This plate closes the top of a spraying multicopter's body and ties its arms and legs together; 200 are needed a year. From the body's centre, x forward and y left, it lies on eight clamps, at 120 and 175 mm out on each 45 degree diagonal, with M4 threads or bolts 21 mm either side of the diagonal and one more on it at 120 mm, and on four leg ends with M5 threads at (±62, ±135); full thrust pulls each outer clamp up with 1.35 kN and pushes each inner one down with 1.2 kN, shared with a plate below. With it in place, hands must reach a 128 mm square board at the centre, a receiver at (122, 0) and a power module at (-116, -8), and a key the screws at (31, ±79), (31, ±107) and (-146, ±28), while a canopy leaves ±148 mm in y and -162 to 176 mm in x, and foam seals stand 186 mm out on the diagonals.

The clamps push and pull this plate within 55 mm of each other, which bends thin sheet hard, so the alloy is a strong one: 1.5 mm of 7075-T6, laser-cut flat, with no bends and no tooling. How it shares that load with the plate below is to be tested.

The outline is an octagon, 316 mm long and 290 mm wide, which clears the canopy by 3 mm at the sides. Its corners are cut square to the diagonals at 186 mm, so their edges back up the foam seals.

A 136 mm square window opens over the board and takes away about 75 g. Its corners have a 24 mm radius, because the load runs past them from clamp to clamp. Two openings of 32 x 56 mm do the same over the receiver and the power module. Hands reach through all three, and the laser leaves edges square and sharp, so every cut edge is broken by 0.3 mm on both faces.

The six screws below are reached through 8 mm holes. Clamp holes are 4.5 mm and leg holes 5.3 mm, so that twenty clamp screws and four leg screws all find their threads.

The model, in CadQuery:

```python
"""Upper plate."""

import math
import cadquery as cq

CLEAR = {3: 3.4, 4: 4.5, 5: 5.5}  # clearance holes
BOTH = (1, -1)
EDGE_BREAK = 0.3  # on all cut edges, as hands reach through the openings
UPPER_T, UPPER_END, UPPER_SIDE, UPPER_CORNER, UPPER_WINDOW, KEY_HOLE = 1.5, 158, 145, 186, 136, 8
ARM_BEARINGS = (45, 135, 225, 315)
CLAMP_SCREW_Y = 21
INNER_CLAMP_R, OUTER_CLAMP_R = 120, 175
LAMP_X = -146
LAMP_SCREW_Y = 28
SOCKET_X = 45
SOCKET_Y = 93
SOCKET_NUTS = [(-14, y * 14) for y in BOTH]
MODULE_AT = (-116, -8)
RECEIVER_AT = (122, 0)
LEG_X = 62
LEG_TOP_Y = 135


def octagon(front, rear, side, corner):
    """A rectangle whose corners are cut square to the arms, at that distance from the centre."""
    reach = corner * math.sqrt(2)
    left = [(front, reach - front), (reach - side, side), (side - reach, side), (rear, reach + rear)]
    return left + [(x, -y) for x, y in reversed(left)]


def on_arms(radius, y=0):
    points = []
    for bearing in ARM_BEARINGS:
        c, s = math.cos(math.radians(bearing)), math.sin(math.radians(bearing))
        points.append((radius * c - y * s, radius * s + y * c))
    return points


def clamp_screws(y):
    return on_arms(INNER_CLAMP_R, y) + on_arms(OUTER_CLAMP_R, y)


def rounded_window(length, width, radius, x=0, y=0):
    window = cq.Sketch().rect(length, width).vertices().fillet(radius)
    return window.moved(cq.Location(cq.Vector(x, y, 0)))


LOCATING_SCREWS = on_arms(INNER_CLAMP_R)  # these also enter the arms' tubes, where those are bent least
LEG_AXES = [(x * LEG_X, y * LEG_TOP_Y) for x in BOTH for y in BOTH]
SOCKET_BRACKET_SCREWS = [(SOCKET_X + x, side * SOCKET_Y + y) for side in BOTH for x, y in SOCKET_NUTS]
LAMP_SCREWS = [(LAMP_X, y * LAMP_SCREW_Y) for y in BOTH]

plate = (
    cq.Workplane("XY")
    .polyline(octagon(UPPER_END, -UPPER_END, UPPER_SIDE, UPPER_CORNER))
    .close()
    .extrude(UPPER_T)
    .edges("|Z")
    .fillet(10)
)
plate = (
    plate.faces(">Z")
    .workplane(origin=(0, 0, 0))
    .placeSketch(
        rounded_window(UPPER_WINDOW, UPPER_WINDOW, 24),
        rounded_window(32, 56, 12, *RECEIVER_AT),
        rounded_window(32, 56, 12, MODULE_AT[0], 0),
    )
    .cutThruAll()
)

for points, d in (
    (LAMP_SCREWS + SOCKET_BRACKET_SCREWS, KEY_HOLE),  # a key reaches the screws below
    (clamp_screws(CLAMP_SCREW_Y) + clamp_screws(-CLAMP_SCREW_Y) + LOCATING_SCREWS, CLEAR[4]),
    (LEG_AXES, 5.3),
):
    plate = plate.faces(">Z").workplane(origin=(0, 0, 0)).pushPoints(points).hole(d)

result = plate.faces("|Z").edges().chamfer(EDGE_BREAK)
```
